A robot tool hangs from its adapter plate by M8 screws that come down into two T-slots in the tool's aluminium top. This part takes one screw and can be moved along the slot by hand.

- Slot, measured down from the top face: mouth 10.5 mm wide through lips 3 mm thick, their edges rounded to 0.4 mm; below them 21 mm wide, down to the floor at 7.5 mm.
- The adapter lies flat on the top face and must clamp on the lips, not on this part.
- The screws may reach 7 mm below the top face at most: a longer one jams on the slot's floor and clamps nothing, however tight it feels.
- Screw torque 15 N m, about 9.4 kN of pull. The lips are 6063-T6; keep their bearing pressure under 60 MPa.
- It must not turn as the screw is tightened.
- Two in one slot must come within 30 mm of each other, centre to centre.
- 1,200 a year, used in dusty halls.

The lips are the soft side of this joint, so bearing area sets the length. A foot 20 mm wide and 24 mm long touches about 4.35 mm of each lip, inside its rounded edge: 209 mm², or 45 MPa at 9.4 kN. Two nuts can close up to 24 mm.

The foot is 4.2 mm high in a 4.5 mm space, so it slides freely. A 10 mm tongue rises into the 10.5 mm mouth and stops the nut after about 1° of turn, before the foot meets the walls of the 21 mm slot. It also brings the thread to 6.8 mm, the height of a standard M8 nut. Drawn up against the lips, the tongue stays 0.4 mm below the top face, so the adapter clamps on the aluminium.

C45 flat bar is strong enough for a thread with 1 mm of steel beside it in the tongue. The bar is sawn, then milled and tapped in one set-up, and blackened against rust.

The part in build123d (millimetres):

```python
"""Sliding nut. z = 0 is the foot's underside, z points up to the tool's top face, and the slot runs along y."""

import math
from build123d import *

POINT = 0.5 / math.tan(math.radians(59))  # height of a drill's point over its diameter
M8 = (8, 1.25, 6.8)
NUT_L, NUT_W, NUT_H, NUT_TONGUE, NUT_FOOT, NUT_MOUTH = 24, 20, 6.8, 10, 4.2, 0.2
UP, DOWN = (Align.CENTER, Align.CENTER, Align.MIN), (Align.CENTER, Align.CENTER, Align.MAX)


def facing(way, points):
    return [Plane(origin=point, z_dir=way) for point in points]


def hole(places, d, depth, point=False, mouth=0):
    """A hole under each place, flat or with a drill's point, with a 45 degree mouth."""
    with Locations(*places):
        Cylinder(d / 2, depth, align=DOWN, mode=Mode.SUBTRACT)
        if mouth:
            Cone(d / 2, d / 2 + mouth, mouth, align=DOWN, mode=Mode.SUBTRACT)
        if point:
            with Locations((0, 0, -depth)):
                Cone(0, d / 2, d * POINT, align=DOWN, mode=Mode.SUBTRACT)


with BuildPart() as nut:
    Box(NUT_W, NUT_L, NUT_FOOT, align=UP)
    Box(NUT_TONGUE, NUT_L, NUT_H, align=UP)
    hole(facing((0, 0, 1), [(0, 0, NUT_H)]), M8[0], NUT_H, mouth=NUT_MOUTH)

result = nut.part
```
